In the end blocks of an air manifold, exhaust crosses through a chamber that is open at the top. This piece closes it.

Sizes are from the block's centre line and its port face:
- The block's top is 16.3 mm wide, with edges rounded to 0.4 mm.
- The chamber's mouth is 10.7 mm wide and runs from 15.8 to 68.7 mm.
- In front of it, a slot for the ports' clip opens in the block's top from 8.2 to 12 mm. It isn't airtight.
- Two holes for 2.9 x 9.5 mm tapping screws lie on the centre line at 18.5 and 60.5 mm, in posts that rise through the mouth to the block's top. They need about 6 mm of thread.
- A rubber sheet, 1 mm thick and 14 mm wide, lies between, from 9 to 70 mm. Its edge stays 1 mm inside the cover's, notches included, and it has openings for the screws and for air to enter the cover. It should be squeezed about 20%.
- Seen from the port face, M2 valve screws stand beside the cover, 9.9 mm from the centre line: at 24 mm on the right of one block and at 45.4 mm on the left of the other. One cover serves both blocks, and the driver for these screws, with a 3 mm shaft, should get past it.
- A blocked exhaust can put 0.7 MPa in the chamber.
- Fitters use a plain screwdriver and no torque check. 40,000 are made a year.

With no torque check, the squeeze has to come from the shape. A skirt round the edge stands 0.8 mm proud and lands on the block, which leaves 0.8 mm for the 1 mm sheet: 20%, however hard the screws are driven.

I mould the cover in PBT with 30% glass, in a simple two-part tool. It is a hollow box, 16 mm wide and 8.4 mm high, whose walls press the sheet right round the chamber's mouth.

At 0.7 MPa the air lifts it with 0.7 x 10.7 x 52.9, about 400 N, or up to 225 N on a screw. The 2 mm roof spans 10.7 mm and sees roughly 10 MPa. Each screw sits in a deep well with its seat 3 mm up, so 6.5 mm of it reaches into the block.

The long sides are plain, without notches for the valve screws at 24 and 45.4 mm. The driver gets past without them: beside the plain side its 3 mm shaft has 1.9 mm from its axis and needs 1.5. Nor would notches let a much thicker one down to a screw below the block's top, as the block's own side is 1.75 mm from the axis and stops any shaft over 3.5 mm. I ask the sheet's designer for straight sides too, so that its edge stays 1 mm inside the cover's all round.

The outline and the screws are even about 39.5 mm, but the chamber is not, so the cover can also be screwed on back to front. Then no wall presses the sheet between the chamber and the clip's slot, and exhaust leaks out there. So a moulded arrow on the roof points to the port face. It stands 0.3 mm proud, as a sunken one would thin the roof.

The model, in CadQuery:

```python
"""Top cover. Its walls press the seal all round the chamber's mouth; the skirt sets the squeeze."""

from math import copysign, radians, tan
import cadquery as cq

DRAFT = 0.5
CORE_R = 0.6
WALL = 2.3
SLOPE = tan(radians(DRAFT))
PASS_D = 3.2
SINK_D = 6.1
TOWER_W = 16.3
COVER_W, COVER_Y, COVER_H, COVER_SCREW_Y, COVER_SEAT = 16, (8, 71), 8.4, (18.5, 60.5), 3
ARROW_HEAD, ARROW_SHAFT, ARROW_H = [(0, 34), (3, 38), (-3, 38)], (2, 37, 45), 0.3
SKIRT = 0.8
RIM = 2.8
SILENCER_Y = (15.8, 68.7)
COVER_SCREWS = [(0, y) for y in COVER_SCREW_Y]


def drafted(width, y0, y1, depth):
    """A block on the XY plane that narrows with the draft as it leaves the plane."""
    return cq.Workplane("XY").center(0, (y0 + y1) / 2).rect(width, y1 - y0).extrude(depth, taper=DRAFT)


def cover_form(depth, inset=0, radius=CORE_R):
    """The cover's outline as a drafted prism with rounded corners."""
    form = drafted(COVER_W - 2 * inset, COVER_Y[0] + inset, COVER_Y[1] - inset, depth)
    return form.edges("not #Z").fillet(radius)


def pins(places, d, z, depth):
    """Round drafted pins, d across at the height z."""
    pin = cq.Solid.makeCone(
        d / 2,
        d / 2 - abs(depth) * SLOPE,
        abs(depth),
        cq.Vector(0, 0, 0),
        cq.Vector(0, 0, copysign(1, depth)),
    )
    return cq.Workplane("XY", origin=(0, 0, z)).pushPoints(places).eachpoint(lambda loc: pin.moved(loc))


half, nose = TOWER_W / 2 - RIM, (COVER_Y[0] + WALL, SILENCER_Y[0] - WALL)

cover = cover_form(COVER_H, radius=0.5).faces(">Z").edges().fillet(0.3)
for y in (nose, SILENCER_Y):
    cover = cover.cut(drafted(2 * half, *y, COVER_H - 2).edges("not #Z").fillet(CORE_R))

# points to the port face, as the cover leaks when it is screwed on back to front
arrow = cq.Workplane("XY").polyline(ARROW_HEAD).close().extrude(ARROW_H, taper=DRAFT)
arrow = arrow.union(drafted(*ARROW_SHAFT, ARROW_H)).translate((0, 0, COVER_H))

cover = (
    cover.union(pins(COVER_SCREWS, SINK_D + 2.6, COVER_H - 2, 2 - COVER_H))
    .cut(cover_form(SKIRT, SKIRT))
    .cut(pins(COVER_SCREWS, SINK_D, COVER_H, COVER_SEAT - COVER_H))
    .cut(pins(COVER_SCREWS, PASS_D, 0, COVER_SEAT))
    .union(arrow)
)

result = cover
```
